Three wrist joints on each therapy robot need a removable end cover over their drive electronics, 600 covers a year. The cast housing is a barrel of 76 mm outside diameter. Its open rim is cut at 14°, highest on the side of the housing's neck, whose fillet stands 0.6 mm out of the barrel there. Taking the rim's height on the barrel's axis as zero, three posts with M3 threads end at 19 mm; they stand 32 mm from the axis, at 60°, 180° and 300° from the neck. Plugs on the board reach up to 15 mm. Technicians take the cover off to unplug the cables. It is in plain view of patients, and is wiped with disinfectant.

600 small covers a year pay for a mould, so this is injection moulded in PC-ABS with 2.5 mm walls and 0.75° of draft on the skirt.

The top lies 25 mm above the datum, which leaves 7.5 mm of air over the plugs. Its lower edge follows the sloping rim with a gap of 1 mm. A cast and painted barrel never matches a moulding exactly, so a bead 3 mm high stands 1.2 mm proud of the barrel, though only 0.5 mm proud of the neck's fillet, and hides the step.

Through an open gap, even one of 0.3 mm, disinfectant would run to the drive electronics. So the gap takes a strip of closed-cell silicone foam, 2.5 mm wide and 1.5 mm thick, that is stuck to the lower edge all round and squeezed by a third. It lies flush with the edge's inside, since the bead overhangs the barrel and would leave a strip further out with little to press on.

At each post a boss comes down 6 mm from the top and rests on it. The screw's head sinks 3.5 mm into a 6 mm counterbore and clamps the remaining 2.5 mm. The bosses run out into the skirt, so they leave no narrow gap in the mould. Grooves 0.6 mm deep mark the top and stop short of the screws.

The model, in FreeCAD:

```python
"""Small cap. The brief's datum, the rim's height on the barrel's axis, is at z = 73 here; x points to the neck."""

import math
import FreeCAD as App
import Part
from FreeCAD import Vector

r, height, seam, seam_slope = 38, 98, 73, 14
post_r = 32
cap_edge, cap_screws, groove_pitch, groove = 2.5, 3, 5, 1.2
CAP_WALL, CAP_BOSS, CAP_SINK, BEAD, BEAD_H, SEAM_GAP, DRAFT = 2.5, 6, 3.5, 1.2, 4, 1, 0.75  # the gap takes a foam strip, 1.5 thick before it is squeezed
CLEAR = {3: 3.4}  # clearance holes


def polar(radius, angle):
    return radius * math.cos(math.radians(angle)), radius * math.sin(math.radians(angle))


def angles(count, first=0):
    return [first + 360 * k / count for k in range(count)]


def circle_of(radius, turns):
    return [polar(radius, a) for a in turns]


def drill(shape, places, d, depth):
    """Holes of one size, each running down from its place."""
    return shape.cut([Part.makeCylinder(d / 2, depth, p - Vector(0, 0, depth)) for p in places])


def above_seam(lift=0):
    """A block that fills the space above the sloping seam."""
    block = Part.makeBox(200, 200, 100, Vector(-100, -100, 0))
    block.Placement = App.Placement(Vector(0, 0, seam + lift), App.Rotation(Vector(0, 1, 0), -seam_slope))
    return block


def post_turns():
    return angles(cap_screws, 180 / cap_screws)


def cap_grooves(depth):
    """Fine grooves across the cap, round a plain field and clear of the screws."""
    field = r - cap_edge - 3
    floor = height - depth
    count = 2 * round(field / groove_pitch - 0.3)
    bars = []
    for k in range(count):
        x = (k - (count - 1) / 2) * groove_pitch
        bars.append(Part.makeBox(groove, 2 * r, depth, Vector(x - groove / 2, -r, floor)))
    grooves = Part.makeCompound(bars).common(Part.makeCylinder(field, depth, Vector(0, 0, floor)))
    corners = [Vector(x * 2 * groove_pitch, (y * 0.55 + x * 0.15) * r, floor)
               for x, y in ((-1, -1), (1, -1), (1, 1), (-1, 1))]
    plain = Part.Face(Part.makePolygon(corners + corners[:1])).extrude(Vector(0, 0, depth))
    rings = [Part.makeCylinder(5.5, depth, Vector(x, y, floor)) for x, y in circle_of(post_r, post_turns())]
    return grooves.cut([plain] + rings)


def cap_radius(z):
    """The cap's skirt, which has the mould's draft."""
    return r - 0.3 - (z - seam) * math.tan(math.radians(DRAFT))


def slot(half, z):
    """The outline of a screw boss, from the screw out into the skirt."""
    near, far = post_r, post_r + 10
    a, b = Vector(near, -half, z), Vector(far, -half, z)
    c, d = Vector(far, half, z), Vector(near, half, z)
    return Part.Wire([
        Part.makeLine(a, b),
        Part.Arc(b, Vector(far + half, 0, z), c).toShape(),
        Part.makeLine(c, d),
        Part.Arc(d, Vector(near - half, 0, z), a).toShape(),
    ])


def round_top(shape, radius, z):
    return shape.makeFillet(radius, [e for e in shape.Edges if abs(e.CenterOfMass.z - z) < 0.01])


low, top, under = cap_radius(0), cap_radius(height), height - CAP_WALL
posts = [Vector(x, y, height) for x, y in circle_of(post_r, post_turns())]

room = round_top(Part.makeCone(low - CAP_WALL, cap_radius(under) - CAP_WALL, under), 1, under)
boss_r = 9.5 / 2
boss_top_r = boss_r + CAP_BOSS * math.tan(math.radians(2 * DRAFT))
boss = Part.makeLoft([slot(boss_r, height - CAP_BOSS), slot(boss_top_r, height)], True, True)
room = room.cut([boss.rotated(Vector(0, 0, 0), Vector(0, 0, 1), a) for a in post_turns()])

bead = Part.makeCone(low + BEAD + 0.3, top + BEAD + 0.3, height).cut(above_seam(BEAD_H))
skirt = round_top(Part.makeCone(low, top, height), cap_edge, height)
piece = bead.fuse(skirt).removeSplitter()
piece = piece.common(above_seam(SEAM_GAP))
piece = piece.cut(room)
piece = drill(piece, posts, CLEAR[3], CAP_BOSS)
piece = drill(piece, posts, 6, CAP_SINK)
piece = piece.cut(cap_grooves(0.6))

result = piece.removeSplitter()
Part.show(result)
```
